- Where a robot joint's wires leave a turning steel tube and bend flat over a fixed circuit board, this part keeps them off both edges.
- Datum: the board's top face. Board 1.6 thick, hole Ø13, with two notches 3.6 wide, centred 7.9 from the axis on opposite sides.
- Tube: bore 8, mouth 1.9 below the datum. It turns up to 360° each way.
- Wires: up to five, Ø1.5 to 1.6, to be bent no tighter than about 4.8 mm at their centre line.
- Their plugs, 6.6 × 2.4 mm in section, are already on and must pass through.
- Once through, the power plugs slide outward into sockets on the board, with their undersides 0.3 above the datum, along a line through the axis at 45° to the line of the notches.
- A wire clamp, 2 thick, is to rest 3 mm above the board over the notches, on two ST2.2 × 6.5 screws.
- 15,000 a year.

The hole has a window of sizes. The plugs measure √(6.6² + 2.4²) = 7.0 mm across corners, and the tube's bore is 8. A bore of 7.4 passes the plugs and still holds the wires off the tube's turning edge.

From there the wall flares at a radius of 4.1 mm, which bends a 1.5 mm wire at 4.1 + 0.75 = 4.85 mm. But the flare starts 44° off the axis, so a wire must begin its bend in the tube, where no wall shapes it, and one that lies far out meets the bore's lower edge. Left plain, that edge would be a sharp corner of 56° that rubs the wire, so it has a round of 0.3 mm that runs smoothly into the flare. The narrowest bore, 7.4, lies on this round. The round stops the rubbing but doesn't set the bend: a wire pulled tight over it would still turn at 0.3 + 0.75 = 1.05 mm, far under 4.8. So the wires must be clamped with enough slack that none is pulled against it at either end of the tube's turn. The lip stands 0.25 mm above the board, so no wire touches laminate.

PA6 is smooth and tough against rubbing, and 15,000 a year pays for a mould. One core pin forms the whole flare, so no parting line runs along it. But the pin meets the other half of the mould at the narrowest ring, where the wires pass, so any flash there must be trimmed smooth.

The body is Ø12.8 and 1.5 deep, 0.4 mm short of the tube. Two lugs, 3.4 wide, sit glued in the notches and stop it turning. On them stand 3 mm bosses with Ø1.8 pilots, where the screws find 4.5 mm of plastic. The power plugs clear the lip by 0.3 − 0.25 = 0.05 mm, and the bosses, Ø4.4, by 7.9 × sin 45° − 2.2 − 3.3 = 0.09 mm. The guide has 0.1 mm of play a side in the board, so it must be glued in centred, with its bosses down on the board.

The model, in CadQuery:

```python
"""Cable guide."""

import math
import cadquery as cq

BOARD_HOLE = 13
GUIDE_BORE, GUIDE_PROUD, GUIDE_DEEP, GUIDE_BEND, GUIDE_PLAY = 7.4, 0.25, 1.5, 4.1, 0.2  # the trumpet in the board's hole; the power plugs slide in over it, and past its bosses
GUIDE_ROUND, ROUND_OPENS = 0.3, 0.33  # the round on the bore's lower edge; how far it opens that edge a side, to the full bore
LUG_D, LUG_BOSS, LUG_AT, LUG_ANGLES, LUG_PILOT = 3.4, 4.4, 7.9, (45, 225), 1.8  # its two lugs stand in notches of that hole
CLAMP_Z = 3


def polar(r, angle):
    return r * math.cos(math.radians(angle)), r * math.sin(math.radians(angle))


LUGS = [polar(LUG_AT, angle) for angle in LUG_ANGLES]


def make_cable_guide():
    """Stands still with the board, over the wire tube's turning mouth and narrower than that, so that the cores bend on it and touch neither steel nor laminate."""
    edge, body = GUIDE_BORE / 2 - ROUND_OPENS, (BOARD_HOLE - GUIDE_PLAY) / 2
    lugs = cq.Workplane("XY").slot2D(2 * LUG_AT + LUG_D, LUG_D, LUG_ANGLES[0]).extrude(-GUIDE_DEEP)
    trumpet = (
        cq.Workplane("XZ")
        .moveTo(edge, -GUIDE_DEEP)
        .radiusArc((body - 0.1, GUIDE_PROUD), GUIDE_BEND)
        .lineTo(0, GUIDE_PROUD)
        .lineTo(0, -GUIDE_DEEP)
        .close()
        .revolve(360, (0, 0, 0), (0, 1, 0))
    )
    guide = (
        cq.Workplane("XY")
        .circle(body)
        .extrude(-GUIDE_DEEP)
        .union(lugs)
        .faces("<Z")
        .edges()
        .chamfer(0.3)
        .union(cq.Workplane("XY").circle(body).extrude(GUIDE_PROUD))
        .cut(trumpet)
        .faces("<Z")
        .edges(cq.selectors.NearestToPointSelector((0, 0, -GUIDE_DEEP)))
        .fillet(GUIDE_ROUND)  # the wires twist against this edge
    )
    boss = cq.Solid.makeCone(LUG_BOSS / 2, LUG_BOSS / 2 - 0.05, CLAMP_Z)
    bosses = cq.Workplane("XY").pushPoints(LUGS).eachpoint(lambda loc: boss.moved(loc))
    pilots = cq.Workplane("XY").pushPoints(LUGS).circle(LUG_PILOT / 2).extrude(CLAMP_Z, both=True)
    return guide.union(bosses).cut(pilots)


result = make_cable_guide()
```
